A motor's pinion turns at 3000 rpm and drives this wheel, the first in a gearbox. z = 0 is the shaft shoulder that the wheel is pressed against.

Requirements:
- Mesh with a pinion of 9 teeth, normal module 0.6, 20°, right-hand helix of 20°, shift +0.4, on an axis 22.99 mm away; it covers z 0 to 12.2
- Sit on a 9.02 mm shaft with a 3 mm wide, 8 mm long key standing 1.2 mm proud
- Take a bearing's inner ring, about 12.5 mm outside, against its rear at z 11
- Clear a 19.8 mm pinion on an axis 32.8 mm away, and that shaft's 26 mm bearing, whose face is at z 11
- Carry 2.5 N m both ways at 429 rpm, in grease, for over 5000 hours
- 5,000 a year

The mating pinion settles the teeth: 2 × 22.99 × cos 20°/0.6 = 72 in all, so 63 here, with a left-hand helix and a shift of −0.4. The wheel measures 40.9 mm over its tips and passes the neighbouring pinion with 2.4 mm to spare.

It does reach 0.7 mm over that pinion's bearing. The hub therefore stands 0.5 mm proud of the 10 mm toothed rim and keeps the teeth off. At 11.5 mm across, the hub's rear face touches only its own bearing's inner ring. Both sides are alike.

I use 16MnCr5, turned, broached, hobbed and carburised, with the bore ground true afterwards. The 9.00 mm bore grips the shaft by 0.02 mm, about 217 MPa. At a friction of 0.12 that holds 0.12 × 217 × π × 9²/2 × 9 = 30 N m at the nominal fit, far above 2.5. The 1.4 mm keyway takes the key as a safeguard.

The model, in CadQuery:

```python
"""First wheel."""

from math import acos, atan, cos, degrees, pi, radians, sin, tan
import cadquery as cq

PRESSURE_ANGLE = 20


class Gear:
    """An involute gear; the helix is right-handed if positive, thinning is its share of the backlash, and topping (in modules) widens the tips."""

    def __init__(self, module, teeth, shift, helix, thinning, topping=0):
        self.module = module
        self.teeth = teeth
        self.shift = shift
        self.helix = helix
        self.thinning = thinning
        self.topping = topping

    @property
    def pitch_d(self):
        return self.module * self.teeth / cos(radians(self.helix))

    @property
    def tip_d(self):
        return self.pitch_d + 2 * self.module * (1 + self.shift - self.topping)

    @property
    def root_d(self):
        return self.pitch_d - 2 * self.module * (1.25 - self.shift)

    @property
    def twist(self):
        """Degrees that the teeth turn in each millimetre of face."""
        return degrees(2 * tan(radians(self.helix)) / self.pitch_d)


class Key:
    def __init__(self, w, hub_depth):
        self.w = w
        self.hub_depth = hub_depth


class Wheel:
    def __init__(self, gear, face, bore, hub_d, proud, key):
        self.gear = gear
        self.face = face
        self.bore = bore
        self.hub_d = hub_d
        self.proud = proud
        self.key = key


FIRST_WHEEL = Gear(0.6, 63, -0.4, -20, 0.08)
SMALL_KEY = Key(3, 1.4)
WHEEL_1 = Wheel(FIRST_WHEEL, 10, 9, 11.5, 0.5, SMALL_KEY)


def polar(r, angle):
    return r * cos(radians(angle)), r * sin(radians(angle))


def tooth_outline(gear):
    """The section of a gear, with a tooth on +X."""
    normal = radians(PRESSURE_ANGLE)
    pressure = atan(tan(normal) / cos(radians(gear.helix)))
    base, root, tip = gear.pitch_d / 2 * cos(pressure), gear.root_d / 2, gear.tip_d / 2 + 0.01
    at_pitch = (pi / 2 + 2 * gear.shift * tan(normal)) / gear.teeth - gear.thinning / gear.pitch_d

    def half_tooth(r):
        return degrees(at_pitch + tan(pressure) - pressure - tan(acos(base / r)) + acos(base / r))

    foot = max(base + 0.02, root + 0.3 * gear.module)
    radii = [foot + (tip - foot) * (k / 4) ** 1.5 for k in range(5)]
    pitch, outline = 360 / gear.teeth, cq.Workplane("XY")
    for k in range(gear.teeth):
        rise, fall = ([polar(r, k * pitch + side * half_tooth(r)) for r in radii] for side in (-1, 1))
        next_foot = polar(foot, (k + 1) * pitch - half_tooth(foot))
        outline = (
            outline.spline(rise)
            .lineTo(*fall[-1])
            .spline(fall[::-1])
            .threePointArc(polar(root, (k + 0.5) * pitch), next_foot)
        )
    return outline.close()


def toothed(gear, start, end, upright_at):
    """A gear's teeth from z = start to z = end; one stands on +X at z = upright_at."""
    return (
        tooth_outline(gear)
        .twistExtrude(end - start, (end - start) * gear.twist)
        .rotate((0, 0, 0), (0, 0, 1), (start - upright_at) * gear.twist)
        .translate((0, 0, start))
    )


BORE_CHAMFER = 0.3


def wheel_blank(wheel):
    """The (radius, z) points of a wheel's outside and of its bore, from front to back."""
    tip, r, length = wheel.gear.tip_d / 2, wheel.bore / 2, wheel.face + 2 * wheel.proud
    edge = 0.4 * wheel.gear.module
    half = [(wheel.hub_d / 2, 0), (wheel.hub_d / 2 + wheel.proud, wheel.proud)]
    half += [(tip - edge, wheel.proud), (tip, wheel.proud + edge)]
    bore = [(r + BORE_CHAMFER, 0), (r, BORE_CHAMFER)]
    return [points + [(x, length - z) for x, z in points[::-1]] for points in (half, bore)]


wheel = WHEEL_1

outside, bore = wheel_blank(wheel)
length = bore[-1][1]
keyway = (
    cq.Workplane("XY")
    .rect(wheel.bore / 2 + wheel.key.hub_depth, wheel.key.w, centered=(False, True))
    .extrude(length)
)

result = (
    cq.Workplane("XZ")
    .polyline(outside + bore[::-1])
    .close()
    .revolve(360, (0, 0, 0), (0, 1, 0))
    .intersect(toothed(wheel.gear, -1, length + 1, wheel.proud))
    .cut(keyway)
)
```
